- Floor of a rover's electronics bay. One a year. Dust, jolts.
- Datum: underside, on the middle line; y forward from the rocker pivots.
- Rails below at x = ±137: 3.2 mm rivets at y = -175, -148, 148, 185. Beam at y = -195: M4 at x = ±30, ±80.
- Cover, 287 x 407 inside: M4 at both sides, y = -110 and 100, z = 19. Its left side has a window, y = -76 to 62, up to z = 58. Slots 25 mm wide, open at the rim, clear the grommets and cables at the right and the front.
- In the window: 22 mm stop button at y = -55, 12 mm switch at y = 50, both z = 41.
- Battery well below, 142 x 164, 1.4 kg: M4 at (±55, ±93). Its leads rise through the floor.
- 20 mm grommets: sides at y = 0 and front at x = 102, z = 19; floor at (-80, 183), (60, 184).
- M4 cable clips: (±108, 9.7), (113.7, 186), (-110, 171.3).
- M3 standoffs: (±120, -185), (±120, -103), (-34, -159), (35, -113), (±88, -86), (±88, -24), (±128, -86), (±128, -24), (-116, 34), (-92, 70), (92, 34), (116, 70).
- M3 screws: (-54, 112), (-54, 160), (30, 112), (30, 160), (68, 106), (68, 162), (-100, 98), (-100, 146).

One sheet can be floor, cover frame and switch panel at once. 5052 aluminium of 1.5 mm bends without cracking, and the laser cuts every hole in the flat, so a single tray needs no tool.

Three lips, 36 mm high, are bent up at the sides and the front. They stiffen the edges and take the cover's screws and the cable exits. The tray is 286.6 mm wide, which leaves 0.2 mm a side inside the cover. Small reliefs at the lips' ends keep the bends from tearing.

The left lip rises to 64 mm between y = -84 and 70. It carries both switches and closes the cover's window with 6 to 8 mm of overlap.

The middle is open, 138 x 164, for the battery leads. The well's screws sit just beyond its ends. Holes of 5.4 mm take M4 clinch nuts and holes of 4.2 mm the clinch standoffs, because a thread in 1.5 mm of sheet would strip.

The part in build123d (millimetres):

```python
"""Tray."""

from build123d import *

SHEET = 1.5
BEND_R = 1.5
CLEAR = {3: 3.4, 4: 4.5, 5: 5.5, 6: 6.6}
RIVET_HOLE = 3.3
CLINCH_HOLE = 5.4
LEAD_IN = 0.4
RAIL_X = 137
COVER_L = 410
REAR_Y = -COVER_L / 2
BEAM = 20
BEAM_SCREWS = (-80, -30, 30, 80)
BEAM_Y = REAR_Y + BEAM / 2
TRAY_W, TRAY_L, TRAY_LIP, SIDE_LIP, FRONT_LIP = 286.6, 402, 36, 260, 236
TRAY_RIVETS = (-175, -148, 148, 185)
COVER_SCREWS, LIP_HOLE_Z = (-110, 100), 19  # uneven, so that the cover goes on one way only
STOP_BUTTON_AT = (-55, 41)
MASTER_SWITCH_AT = (50, STOP_BUTTON_AT[1])
PANEL = (-84, 70)
PANEL_H = 64
GROMMET_HOLE = 20
ARM_GROMMET_X, FLOOR_GROMMETS = 102, {"mast": (-80, 183), "yaw": (60, 184)}
CLIP_T = 1.2
CLIP_BORES = {"Leg": 7, "Arm": 11, "Mast": 11}
CLIP_REACH = {name: bore / 2 + CLIP_T + 5 for name, bore in CLIP_BORES.items()}
LEG_CLIPS, ARM_CLIP = [(s * 108, CLIP_REACH["Leg"]) for s in (-1, 1)], (ARM_GROMMET_X + CLIP_REACH["Arm"], 186)
MAST_CLIP = (-110, FLOOR_GROMMETS["mast"][1] - CLIP_REACH["Mast"])
WELL_W = 142.2
WELL_L = 164
WELL_SCREWS = [(x, y * (WELL_L / 2 + 11)) for x in (-55, 55) for y in (-1, 1)]
BOARD_AT = (0, -144)
BOARD_HOLES = [(x, y) for x in (-120, 120) for y in (-41, 41)] + [(-34, -15), (35, 31)]
DRIVER_AT = (108, -55)
DRIVER_HOLES = [(x, y) for x in (-20, 20) for y in (-31, 31)]
REGULATOR_AT = (104, 52)
REGULATOR_HOLES = [(-12, -18), (12, 18)]
COMPUTER_AT = (-12, 136)
COMPUTER_HOLES = [(x, y) for x in (-42, 42) for y in (-24, 24)]
MODEM_AT = (68, 134)
MODEM_HOLES = [(0, -28), (0, 28)]
USB_HUB_AT = (-100, 122)
USB_HUB_HOLES = [(0, -24), (0, 24)]
UP = (Align.CENTER, Align.CENTER, Align.MIN)
CUT = Mode.SUBTRACT


def about(size, middle=0):
    return (middle - size / 2, middle + size / 2)


def shifted(points, by):
    return [(u + by[0], v + by[1]) for u, v in points]


def across(axis, level):
    return {"X": Plane.YZ.offset(level), "Y": Plane.XZ.offset(-level), "Z": Plane.XY.offset(level)}[axis]


def prism(sketch, axis, ends, mode=Mode.ADD):
    """The sketch, extruded along the axis from one end to the other."""
    way = {"X": (1, 0, 0), "Y": (0, 1, 0), "Z": (0, 0, 1)}[axis]
    extrude(across(axis, min(ends)) * sketch, amount=abs(ends[1] - ends[0]), dir=way, mode=mode)


def block(x, y, z, r=0, mode=Mode.ADD):
    """A box between limits, its upright edges rounded to r."""
    with BuildSketch() as plan:
        with Locations((sum(x) / 2, sum(y) / 2)):
            size = abs(x[1] - x[0]), abs(y[1] - y[0])
            RectangleRounded(*size, r) if r else Rectangle(*size)
    prism(plan.sketch, "Z", z, mode)


def boss(d, axis, points, ends, mode=Mode.ADD):
    with BuildSketch() as rounds:
        with Locations(*points):
            Circle(d / 2)
    prism(rounds.sketch, axis, ends, mode)


def holes(d, axis, points, ends, lead=0):
    """Round holes, with a lead-in at both mouths if lead is given."""
    boss(d, axis, points, ends, CUT)
    for level, inward in ((min(ends), 1), (max(ends), -1)) if lead else ():
        countersink(d, axis, points, level, inward, lead)


def countersink(d, axis, points, level, inward, lead=LEAD_IN):
    into = inward * (-1 if axis == "Y" else 1)
    with Locations(*[across(axis, level).location * Pos(u, v) * Rot(0 if into > 0 else 180, 0, 0) for u, v in points]):
        Cone(d / 2 + lead, d / 2, lead, align=UP, mode=CUT)


def outline(*corners):
    """A polygon; a corner with a third figure is rounded to that radius."""
    with BuildSketch() as shape:
        area = sum(a[0] * b[1] - b[0] * a[1] for a, b in zip(corners, corners[1:] + corners[:1]))
        Polygon(*[c[:2] for c in (corners if area > 0 else corners[::-1])], align=None)
        for c in corners:
            if len(c) > 2:
                fillet(shape.vertices().sort_by_distance((c[0], c[1], 0))[0], c[2])
    return shape.sketch


def fold(start, outward, toward, span, leg, r=BEND_R):
    """A square bend with its flange. start: where the bend begins, on the outside; leg: the flange's height over that face."""
    with BuildSketch() as section:
        with Locations((0, r + SHEET)):
            Circle(r + SHEET)
            Circle(r, mode=CUT)
        Rectangle(r + SHEET, r + SHEET, align=(Align.MIN, Align.MIN), mode=Mode.INTERSECT)
        with Locations((r, r + SHEET)):
            Rectangle(SHEET, leg - r - SHEET, align=(Align.MIN, Align.MIN))
    extrude(Plane(start, outward, Vector(outward).cross(Vector(toward))) * section.sketch, amount=span / 2, both=True)


TRAY_STANDOFFS = (shifted(BOARD_HOLES, BOARD_AT) + [(s * x, y) for s in (1, -1) for x, y in shifted(DRIVER_HOLES, DRIVER_AT)]
                  + [p for s in (1, -1) for p in shifted(REGULATOR_HOLES, (s * REGULATOR_AT[0], REGULATOR_AT[1]))])
TRAY_SCREWS = shifted(COMPUTER_HOLES, COMPUTER_AT) + shifted(MODEM_HOLES, MODEM_AT) + shifted(USB_HUB_HOLES, USB_HUB_AT)

x, y = TRAY_W / 2 - BEND_R - SHEET, TRAY_L / 2 - BEND_R - SHEET
with BuildPart() as tray:
    block(about(TRAY_W), about(TRAY_L), (0, SHEET), r=3)
    block(about(WELL_W - 4), about(WELL_L), (0, SHEET), r=8, mode=CUT)
    for side in (1, -1):
        block((side * x, side * TRAY_W), about(SIDE_LIP), (0, SHEET), mode=CUT)
        for end in (1, -1):  # bend reliefs
            block((side * (x - 1), side * TRAY_W), (end * SIDE_LIP / 2, end * (SIDE_LIP / 2 + 2)), (0, SHEET), mode=CUT)
        block((side * FRONT_LIP / 2, side * (FRONT_LIP / 2 + 2)), (y - 1, TRAY_L), (0, SHEET), mode=CUT)
        fold((side * x, 0, 0), (side, 0, 0), (0, 0, 1), SIDE_LIP, TRAY_LIP)
    block(about(FRONT_LIP), (y, TRAY_L), (0, SHEET), mode=CUT)
    fold((0, y, 0), (0, 1, 0), (0, 0, 1), FRONT_LIP, TRAY_LIP)
    left_lip = (-TRAY_W / 2, SHEET - TRAY_W / 2)
    prism(outline((PANEL[0], TRAY_LIP), (PANEL[1], TRAY_LIP), (PANEL[1], PANEL_H, 5), (PANEL[0], PANEL_H, 5)), "X", left_lip)
    holes(22.3, "X", [STOP_BUTTON_AT], left_lip)
    holes(12.2, "X", [MASTER_SWITCH_AT], left_lip)
    holes(GROMMET_HOLE, "X", [(0, LIP_HOLE_Z)], about(TRAY_W))
    holes(CLINCH_HOLE, "X", [(v, LIP_HOLE_Z) for v in COVER_SCREWS], about(TRAY_W))
    holes(GROMMET_HOLE, "Y", [(ARM_GROMMET_X, LIP_HOLE_Z)], (y, TRAY_L))
    holes(GROMMET_HOLE, "Z", FLOOR_GROMMETS.values(), (0, SHEET))
    holes(CLINCH_HOLE, "Z", [*LEG_CLIPS, ARM_CLIP, MAST_CLIP, *WELL_SCREWS], (0, SHEET))
    holes(RIVET_HOLE, "Z", [(s * RAIL_X, v) for s in (1, -1) for v in TRAY_RIVETS], (0, SHEET))
    holes(CLEAR[4], "Z", [(u, BEAM_Y) for u in BEAM_SCREWS], (0, SHEET))
    holes(4.2, "Z", TRAY_STANDOFFS, (0, SHEET))  # M3 clinch standoffs
    holes(CLEAR[3], "Z", TRAY_SCREWS, (0, SHEET))

result = tray.part
```
